Background: a robot's vertical ram slides up and down on a carriage plate. A drag chain hangs behind the ram, and its standing end must be held from that plate, round the side of the ram.

Requirements, from the plate's back face (y = 0), the ram's centre line (x = 0) and the height of the fixing (z = 0):
- M4 threads in the plate at x = -72, z = ±6. The plate ends at x = -82.
- The ram fills x = -38 to 38 and y up to 80, and moves 300 mm past the bracket. Keep at least 8 mm from it.
- On the ram's back, the chain's moving run reaches y = 109.
- The standing chain end bears on a face at y = 191. Its two M4 holes are at x = -25.5 and -10.5, z = 0.
- Chain and leads pull with up to 10 N in any direction.
- The leads need one M4 cable clip about halfway along.
- 60 a year.

One strip with two bends gets round the ram: a foot on the plate, a web past the ram's side, and a leg between the chain's two runs. The web's inner face stands at x = -50, so the ram passes with 12 mm to spare.

The soft direction is sideways, across the thickness. In 4 mm S355, 24 mm high, 10 N at the end bends the web by 10 × 191³ / (3 × 206,000 × 128) = 0.9 mm. Aluminium of the same size would give about 2.6 mm. Vertically the strip stands on edge and is far stiffer.

The blank is laser-cut with all its holes, bent about the web, and zinc-plated. The bends have a 4 mm inside radius, one sheet thickness. The holes are 4.5 mm: two in the foot, two for the chain end, and one in the web at y = 90 for the clip. The end corners are rounded to 3 mm, since leads and hands pass them.

The model, in CadQuery:

```python
"""Z chain bracket. Reaches round the ram, and carries the Z chain's standing end behind it."""

import cadquery as cq

CLEARANCE = {3: 3.4, 4: 4.5, 5: 5.5, 6: 6.6}
SHEET_ROUND = 3
HEIGHT = 68
TOP = HEIGHT + 12
ADAPTER_HALF = 82
CHAIN_END_HOLES = 15
Z_CHAIN_RADIUS = 52.5  # it hangs behind the ram
Z_CHAIN_X = -18
ARM_HEIGHT = 24
ARM_WEB = -50
ARM_TIP = -2
ARM_SCREW_X = -72
ARM_SCREWS = 12
ARM_CLIP = 90
PAD_THICK = 6
BRACKET_SHEET = 4
ARM_LENGTH = TOP + PAD_THICK + 2 * Z_CHAIN_RADIUS
BOTH = (-1, 1)


def arm_foot_holes():
    """In the frame of the Z chain's bracket: the origin lies on the carriage plate's back face, on the ram's centre line, at half the bracket's height."""
    return [(ARM_SCREW_X, side * ARM_SCREWS / 2) for side in BOTH]


def arm_chain_holes():
    return [(Z_CHAIN_X + side * CHAIN_END_HOLES / 2, 0) for side in BOTH]


t = BRACKET_SHEET
bracket = (
    cq.Workplane("XY")
    .moveTo(-ADAPTER_HALF, 0)
    .lineTo(ARM_WEB - 2 * t, 0)
    .tangentArcPoint((2 * t, 2 * t))
    .lineTo(ARM_WEB, ARM_LENGTH - 2 * t)
    .tangentArcPoint((t, t))
    .lineTo(ARM_TIP, ARM_LENGTH - t)
    .lineTo(ARM_TIP, ARM_LENGTH)
    .lineTo(ARM_WEB + t, ARM_LENGTH)
    .tangentArcPoint((-2 * t, -2 * t))
    .lineTo(ARM_WEB - t, 2 * t)
    .tangentArcPoint((-t, -t))
    .lineTo(-ADAPTER_HALF, t)
    .close()
    .extrude(ARM_HEIGHT / 2, both=True)
    .edges("|Y and (<X or >X)")
    .fillet(SHEET_ROUND)
)

foot_holes = cq.Workplane("XZ").pushPoints(arm_foot_holes()).circle(CLEARANCE[4] / 2).extrude(-t)
chain_holes = (
    cq.Workplane("XZ", origin=(0, ARM_LENGTH - t, 0))
    .pushPoints(arm_chain_holes())
    .circle(CLEARANCE[4] / 2)
    .extrude(-t)
)
clip_hole = cq.Workplane("YZ", origin=(ARM_WEB, ARM_CLIP, 0)).circle(CLEARANCE[4] / 2).extrude(-t)

result = bracket.cut(foot_holes).cut(chain_holes).cut(clip_hole)
```
